- Where: the rod end of a small hydraulic damper in a prosthetic knee.
- Job: holds the rod's guide bush, and closes the groove of the rod seal from the oil side.
- Datum: the inner end face of the damper's cap, measuring outward along the rod.
- Cap: 7075 aluminium, with a bore 19 mm wide and 6 mm deep. Beyond it lies the seal's groove, 18 mm wide and 5.7 mm long.
- Seal: a stiff polyurethane U-cup, 10 × 18 × 5 mm, put in before this part.
- Guide bush: 12 mm outside, 6 mm long, pressed in. The rod is 10 mm.
- Oil stands on both end faces, at up to 160 bar, from −10 °C to about 80 °C.
- The part must stay put without screws. Yearly need: 1,500.

A stiff U-cup with a 4 mm section is hard to fold into a closed groove this small. The cap's groove is therefore open, and this ring shuts it once the seal is in.

Steady oil presses on both faces alike, and a press fit is then enough. Without a vent, though, oil gets in and out of the groove only through the rod's 0.02 mm of play in the guide bush. When the pressure in the cylinder drops suddenly, up to 160 bar stays behind the ring for a moment and pushes it toward the cylinder with as much as 2.8 kN, while the press holds about 1 kN. The ring therefore has a 1 mm hole drilled through its whole length, 7.75 mm from the axis, which keeps the pressure on both faces the same. Its outside is 19.04 mm, which gives 0.04 mm of interference in the 19 mm bore. I make it from the same 7075 aluminium as the cap. Both then grow alike, and the press stays the same in cold and hot oil.

It is 6 mm long, which fills the bore and carries the guide bush over its full length. The bore and the press seat are turned in one chucking, because any runout between them would set the rod off-centre in its seal. The press into the cap also squeezes the ring and closes this bore by up to 0.017 mm, which can take most of the rod's 0.02 mm of play. The bore is therefore turned to 12.02 mm, and the press brings it back to about 12. A 0.2 mm chamfer on the leading edge starts the press, and 0.3 mm at the bore leads the bush in. It runs in oil and needs no coating.

The model, in CadQuery:

```python
"""Bush carrier. Shuts the groove of the rod's seal from below; the oil stands on both its sides."""

import cadquery as cq

PRESS = 0.04
CARRIER_D = 19
ROD_BUSH_OD = 12
ROD_BUSH_L = 6
BORE_EXTRA = 0.02  # the press into the cap closes the bore by about as much
VENT_D = 1  # keeps the pressure on both faces the same
VENT_X = 7.75


carrier = (
    cq.Workplane("XY")
    .circle((CARRIER_D + PRESS) / 2)
    .circle((ROD_BUSH_OD + BORE_EXTRA) / 2)
    .extrude(ROD_BUSH_L)
    .faces(">Z")
    .edges(cq.selectors.RadiusNthSelector(-1))
    .chamfer(0.2)
    .faces("<Z")
    .edges(cq.selectors.RadiusNthSelector(0))
    .chamfer(0.3)
    .faces(">Z")
    .workplane(origin=(0, 0, ROD_BUSH_L))
    .pushPoints([(VENT_X, 0)])
    .hole(VENT_D)
)

result = carrier
```
